Please design the mid-size air bearing pad of our measuring machine. Bridge and carriage float on such pads, over lapped granite and ceramic.

Heights count from the guide's surface, positions from the pad's centre:
- Film: 0.008 mm, fed with clean air at 5 bar. Reckon with 0.18 N/mm² over the whole face.
- Worst load: 680 N, which is half of the carriage's 716 N and of 640 N of preload.
- The narrowest guide ends 38 mm from the centre. The housing's wall is 35 mm up.
- A stud with a 10 mm ball presses on a hardened seat, 15.875 mm across, which lies from 14 to 22 mm up. The pad tilts on it.
- A jet, 3 mm across and 3 long, feeds the middle of the face.
- The hose passes the wall 44.5 mm out. Its M5 elbow measures 7.6 mm from sealing face to hose.

The pad may touch the guide in a hard stop. It must not hammer. We need 600 a year.

Load and guide width leave little choice of diameter. At 75 mm the face bears 4,418 mm² x 0.18 = 795 N against 680 N, and its edge stays 0.5 mm inside the narrowest guide. A 60 mm pad would bear only 509 N.

I turn it from aluminium bar, which drills easily. The face is hard-anodised, because bare aluminium would score if it touched the guide, and it is lapped last.

Air enters at the rim, since the stud occupies the back. The feed of 4.2 runs 8 mm above the guide, which leaves 3.9 mm of metal under the seat's pocket. A spot face gives the elbow's ring a flat to seal on.

From the jet a cross and a ring of grooves, 45 mm across, spread the air. They are 0.8 wide but only 0.015 deep. So they hold under 3 mm³, against 4,418 x 0.008 = 35 mm³ in the film. A large store of air there would make the pad hammer.

The model, in OpenSCAD:

```openscad
// Air pad 75.

$fn = 192;
eps = 0.01;

GUIDE_X = 1370;  // the guide's side, from the machine's origin
GUIDE_Z = [960, 1040];
FILM = 0.008;
PAD_THICK = 22;
LARGE = 75;
PAD_PORT_Z = 8;
PAD_PORT = 8;
PAD_FEED = 4.2;
JET = 3;
JET_SEAT = 3.03;  // the jet is bonded in, which seals it as well
SEAT_INSERT = [15.875, 8];  // the hardened cone in which a stud's ball turns: across, high
PAD_RING = 0.6;  // the groove that spreads the air: its share of the pad's diameter
PAD_GROOVE = [0.8, 0.015];  // width and depth
PORT_FACE = [9, 0.6];  // the spot face on which the elbow's ring seals: across, deep
SIDE_PADS = 200;
GUIDE_MID = (GUIDE_Z[0] + GUIDE_Z[1]) / 2;

// A ring and a cross of grooves in the face.
module grooves(ring, wide) {
    difference() {
        circle(ring + wide / 2);
        circle(ring - wide / 2);
    }
    square([2 * ring, wide], center = true);
    square([wide, 2 * ring], center = true);
}

// Spot face, M5 thread and feed with its drill point, along z from the pad's axis.
module port(d) {
    rotate_extrude()
        polygon([
            [0, -JET / 2 - 0.3 * PAD_FEED],
            [PAD_FEED / 2, -JET / 2],
            [PAD_FEED / 2, d / 2 - PAD_PORT],
            [5 / 2, d / 2 - PAD_PORT],  // M5
            [5 / 2, d / 2 - PORT_FACE[1]],
            [PORT_FACE[0] / 2, d / 2 - PORT_FACE[1]],
            [PORT_FACE[0] / 2, d / 2 + eps],
            [0, d / 2 + eps]
        ]);
}

// Air enters at the side, passes the jet in the middle of the face, and spreads through a cross and a ring of grooves.
module make_air_pad(d) {
    difference() {
        rotate_extrude()
            polygon([
                [0, FILM],
                [d / 2, FILM],
                [d / 2, PAD_THICK - 6],
                [d / 2 - 6, PAD_THICK],
                [0, PAD_THICK]
            ]);
        translate([0, 0, PAD_THICK - SEAT_INSERT[1]])
            cylinder(d = ceil(SEAT_INSERT[0]), h = SEAT_INSERT[1] + eps);
        linear_extrude(FILM + PAD_GROOVE[1])
            grooves(PAD_RING * d / 2, PAD_GROOVE[0]);
        translate([0, 0, PAD_PORT_Z])
            rotate([0, 90, 0])
                port(d);
        cylinder(d = JET_SEAT, h = PAD_PORT_Z);
    }
}

// The pad stands on its side, as in the machine, whose origin is used here. Its centre on the guide's surface
// lies at (1370, -200, 1000), heights above the guide run toward -x, and the port points along +y.
translate([GUIDE_X, -SIDE_PADS, GUIDE_MID])
    rotate([0, -90, 0])
        rotate([0, 0, 90])
            make_air_pad(LARGE);
```
